Under a robot's turning head there is 9 mm of height for a ring with three jobs: hold the neck's upper bearing down, catch the head when it's knocked, and end its travel. Heights are from the deck's flat top; radii from the neck axis.

- Bearing: 37 mm outside, flush with the deck. Only its outer ring may be touched; the inner ring is 28.8 mm across and turns.
- Head: flat ABS floor at 9 mm, turning. Four screw heads hang under it, down to 6.8 mm, and sweep between radii of 16.6 and 21.6 mm. It should run free in normal use and slide without grease when a knock tilts it.
- Spindle: a lug 4 mm wide reaches to radius 21.5 mm, its lower end at 3 mm. It points straight back when the head looks ahead. Stop it 85 degrees to either side.
- Torque at the stop: 0.33 N m from the drive; a hand may exceed it.
- A collar of 60.9 mm bore surrounds the place. The deck takes 2.6 mm thread-forming screws, with heads 4.9 mm across, anywhere outside the bearing.
- 20,000 a year.

The floor may rub on this ring after a knock, so it is acetal, which slides dry on ABS. Moulding forms all three functions at once.

A 2 mm plate with a 34 mm bore covers the outer 1.5 mm of the bearing and stays clear of the turning ring. A rim at 60 mm diameter, the widest the collar allows with play, rises to 0.35 mm below the head's floor. It's 2.6 mm wide. So far out, a small tilt closes the gap and the rim takes the knock.

Two blocks, 12 x 3.6 mm, stand in the lug's way and overlap it by 3.3 mm in height. They end at 6.3 mm, 0.5 mm below the screw heads under the head's floor. The drive's 0.33 N m at a radius of 19.5 mm is only 17 N; a hand's twist needs a test.

Three screws sit at a radius of 24.6 mm, where their heads pass between the sweeping lug and the rim.

The model, in build123d:

```python
"""Thrust ring. Holds the upper bearing down, catches a knock on the head with its rim, and ends the head's travel on two blocks.
z = 0 is the table; the deck's flat top is at z = 106, and +Y points to the robot's back."""

import math
from build123d import *

PLATE = 2  # thickness of the plate that carries rim and blocks
DRAFT = 0.6
CLEAR = 2.9
LEAD = 0.4  # lead-in chamfers
HEAD_FLOOR = 115  # height of the head's floor
HEAD_STOP = 85
DECK = 106
BEARINGS = {"upper": (25, 37), "lower": (20, 32)}
SEAT_LIP = 1.5
THRUST_D = 60
THRUST_R = 24.6
THRUST_RIM = 2.6
THRUST_GAP = 0.35
THRUST_SCREWS = [(THRUST_R * math.cos(math.radians(a)), THRUST_R * math.sin(math.radians(a))) for a in (30, 150, 270)]
STOP_W = 4
STOP_R = 21.5
STOP_TOP = 112.3
STOP_BLOCK = (12, 3.6)
FOOT = (Align.CENTER, Align.CENTER, Align.MIN)
HANG = (Align.CENTER, Align.CENTER, Align.MAX)


def tan(degrees):
    return math.tan(math.radians(degrees))


def level(edges, z):
    """Those of the edges that lie at that height."""
    return edges.filter_by(lambda edge: all(abs((edge @ t).Z - z) < 0.01 for t in (0, 0.5, 1)))


def eased(feature, root, tip, foot=0, nose=0):
    """The feature with a fillet round its foot, where it stands on a flat face, and with the edges of its tip rounded."""
    with BuildPart() as part:
        add(feature)
        if nose:
            fillet(level(part.edges(), tip), nose)
        if foot:
            with Locations((0, 0, root)):
                ground = Cylinder(200, 1, align=HANG if tip > root else FOOT)
            fillet(level(part.edges(), root).sort_by(SortBy.LENGTH)[:-1], foot)
            add(ground, mode=Mode.SUBTRACT)
    return part.part


def holes(places, d, start, end):
    with Locations(*[(x, y, (start + end) / 2) for x, y in places]):
        Cylinder(d / 2, abs(end - start), mode=Mode.SUBTRACT)


def drafted(outline, root, tip, mode=Mode.ADD, draft=DRAFT, foot=0, nose=0):
    """The outline, as it is at the root, drawn to the tip."""
    with BuildPart() as prism:
        extrude(outline, amount=abs(tip - root), taper=draft)
    add(eased(Pos(0, 0, root) * (prism.part if tip > root else prism.part.mirror(Plane.XY)), root, tip, foot, nose), mode=mode)


def blocks(spans, root, tip, mode=Mode.ADD, r=0, foot=0, nose=0):
    """Ribs, walls and pockets, each (x0, x1, y0, y1)."""
    grown = abs(tip - root) * tan(DRAFT)
    for x0, x1, y0, y1 in spans:
        with BuildSketch() as outline:
            with Locations(((x0 + x1) / 2, (y0 + y1) / 2)):
                Rectangle(abs(x1 - x0) + 2 * grown, abs(y1 - y0) + 2 * grown)
            if r:
                fillet(outline.vertices(), r + grown)
        drafted(outline.sketch, root, tip, mode, foot=foot, nose=nose)


def around(x, y, w, h):
    return x - w / 2, x + w / 2, y - h / 2, y + h / 2


def turned(profile, mode=Mode.ADD):
    """A profile of (radius, z), revolved."""
    with BuildSketch(Plane.XZ) as section:
        with BuildLine():
            Polyline(*profile, close=True)
        make_face()
    revolve(section.sketch, axis=Axis.Z, mode=mode)


inner, rim, top = BEARINGS["upper"][1] / 2 - SEAT_LIP, THRUST_D / 2, HEAD_FLOOR - THRUST_GAP
with BuildPart() as ring:
    turned([(inner, DECK), (rim - LEAD, DECK), (rim, DECK + LEAD), (rim - 0.1, top - LEAD), (rim - 0.1 - LEAD, top), (rim - THRUST_RIM + LEAD, top),
            (rim - THRUST_RIM + 0.1, top - LEAD), (rim - THRUST_RIM, DECK + PLATE), (inner, DECK + PLATE)])
    for side in (-1, 1):
        with BuildPart(mode=Mode.PRIVATE) as stop:
            blocks([around(-side * (STOP_W + STOP_BLOCK[0] + 0.1) / 2, STOP_R - STOP_BLOCK[1] / 2 - 0.2, *STOP_BLOCK)], DECK + PLATE, STOP_TOP)
        add(Rot(0, 0, side * HEAD_STOP) * stop.part)
    holes(THRUST_SCREWS, CLEAR, DECK, DECK + PLATE)

result = ring.part
```
